This piece closes the front of a hydraulic pump and hangs the whole pump on its drive housing. Datum: shaft axis and mounting face; z rearwards, y up, x to the suction side.

- Drive housing: bore 82.55, room for a 6.4 high pilot; two M10 socket screws at x = ±53.2, heads at the rear.
- Shaft 18, with a 30 x 7 lip seal and a 1.2 circlip (groove 31.4), both fitted from the front.
- Pump body: flat face at z = 22.5, 90 wide and 104 high, centred at y = -16.
- Four M10 tie bolts from the rear, tips at z = 2.5, at x = ±31, y = 15 and -47. Each pulls up to 34 kN.
- Two 6 mm dowels, 8 proud of the body, at x = 13, y = 27.5 and -59.5.

Oil pushes on the rear face with up to 52 kN. Temperature is -20 to 80 °C. We need 3,000 a year.

The tie bolts decide the shape. The upper two lie 34.4 from the shaft, inside the pilot, so their threads can run on into it. They are tapped 23 deep and end blind, in ribs 15 wide. Three cored pockets between the ribs take out metal. The lower two fall outside the pilot and go right through; there the front is set back 1.5, and the bolt tips stay 1 inside it.

With pockets, ribs and an oval plate, the piece suits gravity die casting, with 2° of draft. A356 in T6 gives 20 mm of engaged thread an estimated 80 kN before stripping, against 34.

The pilot is turned to 82.52 together with the 30 seal seat, so that the lip runs true to the drive. The screw slots are 11.2 wide and open outward, with spot faces 21 across. The dowel holes are reamed to 6.05, a sliding fit.

The model, in CadQuery:

```python
"""Mounting flange."""

import math
import cadquery as cq

OFFSET = 16  # half the centre distance
BOLT_PITCH, LOBE_R = 62, 10.5
CROWN_TOP, CROWN_R, CREASE_R = 52, 48, 3
BOLTS = [(x * BOLT_PITCH / 2, y * BOLT_PITCH / 2) for x, y in ((1, 1), (-1, 1), (-1, -1), (1, -1))]
DRAFT, PROUD = 2, 0.3  # castings stand a little proud of the bodies at their parting line
BOLT_D = 10
DOWELS = [(13, 43.5), (13, -43.5)]  # off centre, so that a body can't be fitted with its ports swapped
DOWEL_DRILL = 5.8
DOWEL_REAMED = 9
DOWEL_DRILLED = 10
DOWEL_SLIP = 6.05
DRILL_POINT = 140
PILOT_D, PILOT_H, PILOT_CHAMFER, SLOT_PITCH, SLOT_W = 82.52, 6.4, 0.8, 106.4, 11.2
OVAL_W, OVAL_R, OVAL_T, OVAL_SLOPE, EAR_R = 130, 47.5, 11, 33, 10
FLANGE_L, CHIN_SETBACK = 22.5, 1.5
SPOT_D, SPOT_DEPTH = 21, 1  # seats for the washers of M10 or 3/8 in socket screws
DISH_D, DISH_DEPTH = 71, 2.5
POCKET_OD, POCKET_ID, POCKET_FILLET, BOLT_RIB_W, RIB_W = 69, 42, 3, 15, 6
POCKET_FLOOR, CAST_FILLET = 4, 2
LIP_SEAL_OD = 30
LIP_SEAL_AT = 0.2
LIP_SEAL_FLOOR = 7.5
SHAFT_HOLE = 19
CLIP_GROOVE_D = 31.4
CLIP_GROOVE_W = 1.3
TAP_DRILL, TAPPED, TAP_DRILLED = 8.5, 23, 25.3  # flat-bottomed


def polar(r, degrees):
    return r * math.cos(math.radians(degrees)), r * math.sin(math.radians(degrees))


def turned(points):
    """A solid of revolution about z through (r, z) points."""
    return cq.Workplane("XZ").polyline(points).close().revolve(360, (0, 0, 0), (0, 1, 0))


def point_length(d, angle=DRILL_POINT):
    return d / 2 / math.tan(math.radians(angle / 2))


def dowel_hole(d):
    """A reamed hole down from z = 0, with the drilled hole and its point below."""
    return turned([(0, 0), (d / 2, 0), (d / 2, -DOWEL_REAMED), (DOWEL_DRILL / 2, -DOWEL_REAMED),
                   (DOWEL_DRILL / 2, -DOWEL_DRILLED), (0, -DOWEL_DRILLED - point_length(DOWEL_DRILL))])


def outline(grow=0):
    """The section that all housings share: four bolt lobes, flat sides, a crown above and below."""
    bolt, crown = BOLT_PITCH / 2, CROWN_TOP - CROWN_R  # centres of the lobe (bolt, bolt) and the crown (0, crown)
    to_lobe, to_crease = math.hypot(bolt, bolt - crown), CROWN_R + CREASE_R
    # direction of the crease's centre, seen from the crown's
    angle = math.degrees(
        math.atan2(bolt - crown, bolt)
        + math.acos((to_lobe**2 + to_crease**2 - (LOBE_R + CREASE_R) ** 2) / (2 * to_lobe * to_crease))
    )
    crease_x, crease_y = polar(to_crease, angle)
    share = (LOBE_R + grow) / (LOBE_R + CREASE_R)
    lobe_x, lobe_y = bolt + (crease_x - bolt) * share, bolt + (crown + crease_y - bolt) * share
    crown_x, crown_y = polar(CROWN_R + grow, angle)
    crown_y += crown
    side = bolt + LOBE_R + grow
    return (
        cq.Workplane("XY", origin=(0, -OFFSET, OVAL_T))
        .moveTo(side, -bolt)
        .lineTo(side, bolt)
        .tangentArcPoint((lobe_x, lobe_y), relative=False)
        .tangentArcPoint((crown_x, crown_y), relative=False)
        .threePointArc((0, CROWN_TOP + grow), (-crown_x, crown_y))
        .tangentArcPoint((-lobe_x, lobe_y), relative=False)
        .tangentArcPoint((-side, bolt), relative=False)
        .lineTo(-side, -bolt)
        .tangentArcPoint((-lobe_x, -lobe_y), relative=False)
        .tangentArcPoint((-crown_x, -crown_y), relative=False)
        .threePointArc((0, -CROWN_TOP - grow), (crown_x, -crown_y))
        .tangentArcPoint((lobe_x, -lobe_y), relative=False)
        .tangentArcPoint((side, -bolt), relative=False)
        .close()
    )


def oval():
    """The oval's wire, at the parting plane."""
    x, y = polar(OVAL_R, 90 - OVAL_SLOPE)
    nx, ny = polar(1, 90 - OVAL_SLOPE)
    side = OVAL_W / 2
    ear = (OVAL_R - EAR_R - (side - EAR_R) * nx) / ny  # height of the ear's arc centre
    ear_x, ear_y = side - EAR_R + EAR_R * nx, ear + EAR_R * ny
    return (
        cq.Workplane("XY", origin=(0, 0, OVAL_T))
        .moveTo(x, y)
        .threePointArc((0, OVAL_R), (-x, y))
        .lineTo(-ear_x, ear_y)
        .tangentArcPoint((-side, ear), relative=False)
        .lineTo(-side, -ear)
        .tangentArcPoint((-ear_x, -ear_y), relative=False)
        .lineTo(-x, -y)
        .threePointArc((0, -OVAL_R), (x, -y))
        .lineTo(ear_x, -ear_y)
        .tangentArcPoint((side, -ear), relative=False)
        .lineTo(side, ear)
        .tangentArcPoint((ear_x, ear_y), relative=False)
        .close()
    )


def pilot_pockets():
    """Three cored pockets round the seal's hub; the two upper ribs carry the blind bolt threads."""
    to_bolt = math.degrees(math.atan2(BOLT_PITCH / 2 - OFFSET, BOLT_PITCH / 2))
    mouths = cq.Sketch().circle(POCKET_OD / 2).circle(POCKET_ID / 2, mode="s")
    # angles from the lower rib, which lies along the sketch's x axis
    for angle, width in ((90 + to_bolt, BOLT_RIB_W), (-90 - to_bolt, BOLT_RIB_W), (0, RIB_W)):
        mouths = mouths.push([polar(POCKET_OD / 2, angle)]).rect(POCKET_OD, width, angle, mode="s").reset()
    mouths = mouths.vertices().fillet(POCKET_FILLET).reset()
    return (
        cq.Workplane(cq.Plane(origin=(0, 0, -2 * PILOT_H), xDir=(0, -1, 0), normal=(0, 0, 1)))
        .placeSketch(mouths)
        .extrude(2 * PILOT_H + POCKET_FLOOR, taper=DRAFT)
        .edges(">Z")
        .fillet(CAST_FILLET)
    )


def flange_casting():
    """The flange as cast, about the shaft, with its pilot; the die parts at the back of the oval."""

    def neck(length):
        return outline(PROUD).extrude(length, taper=DRAFT)

    pilot = cq.Workplane("XY").circle(PILOT_D / 2).extrude(-PILOT_H).faces("<Z").edges().chamfer(PILOT_CHAMFER)
    return (
        cq.Workplane("XY")
        .box(3 * OVAL_W, 3 * OVAL_W, OVAL_T, centered=(True, True, False))  # the neck's root fillet, trimmed to the oval
        .union(neck(3 * CAST_FILLET))
        .edges(cq.selectors.BoxSelector((-OVAL_W, -OVAL_W, OVAL_T - 1), (OVAL_W, OVAL_W, OVAL_T + 1)))
        .fillet(CAST_FILLET)
        .intersect(oval().extrude(2 * CAST_FILLET, taper=DRAFT))
        .union(neck(FLANGE_L - OVAL_T))
        .union(oval().extrude(-OVAL_T, taper=DRAFT))
        .union(neck(CHIN_SETBACK - OVAL_T))
        .union(pilot)
        .cut(pilot_pockets())
    )


def seal_bore():
    """The turned inside of the pilot as (r, z): dish, lead-in, seal seat, floor."""
    r, dish = LIP_SEAL_OD / 2, DISH_DEPTH - PILOT_H
    return [(DISH_D / 2 + DISH_DEPTH, -PILOT_H), (DISH_D / 2, dish), (r + 0.4, dish), (r, dish + 1),
            (r, LIP_SEAL_FLOOR), (SHAFT_HOLE / 2, LIP_SEAL_FLOOR)]


clip_groove = (
    cq.Workplane("XY", origin=(0, 0, LIP_SEAL_AT - CLIP_GROOVE_W)).circle(CLIP_GROOVE_D / 2).extrude(CLIP_GROOVE_W)
)
slots = (
    cq.Workplane("XY")
    .rarray(SLOT_PITCH + 2 * EAR_R, 1, 2, 1)
    .slot2D(2 * EAR_R + SLOT_W, SLOT_W)
    .extrude(OVAL_T)
)
spots = (
    cq.Workplane("XY", origin=(0, 0, OVAL_T - SPOT_DEPTH))
    .rarray(SLOT_PITCH, 1, 2, 1)
    .circle(SPOT_D / 2)
    .extrude(OVAL_T)
)
joint = cq.Workplane("XY", origin=(0, -OFFSET, FLANGE_L))

flange = (
    flange_casting()
    .cut(turned([(0, -PILOT_H), *seal_bore(), (SHAFT_HOLE / 2, FLANGE_L), (0, FLANGE_L)]))
    .cut(clip_groove)
    .cut(slots)
    .cut(spots)
    .copyWorkplane(joint)
    .pushPoints(BOLTS[:2])
    .cboreHole(TAP_DRILL, BOLT_D, TAPPED, TAP_DRILLED)
    .copyWorkplane(joint)
    .pushPoints(BOLTS[2:])
    .hole(BOLT_D, FLANGE_L - CHIN_SETBACK)
)
for x, y in DOWELS:
    flange = flange.cut(dowel_hole(DOWEL_SLIP).translate((x, y - OFFSET, FLANGE_L)))

result = flange
```
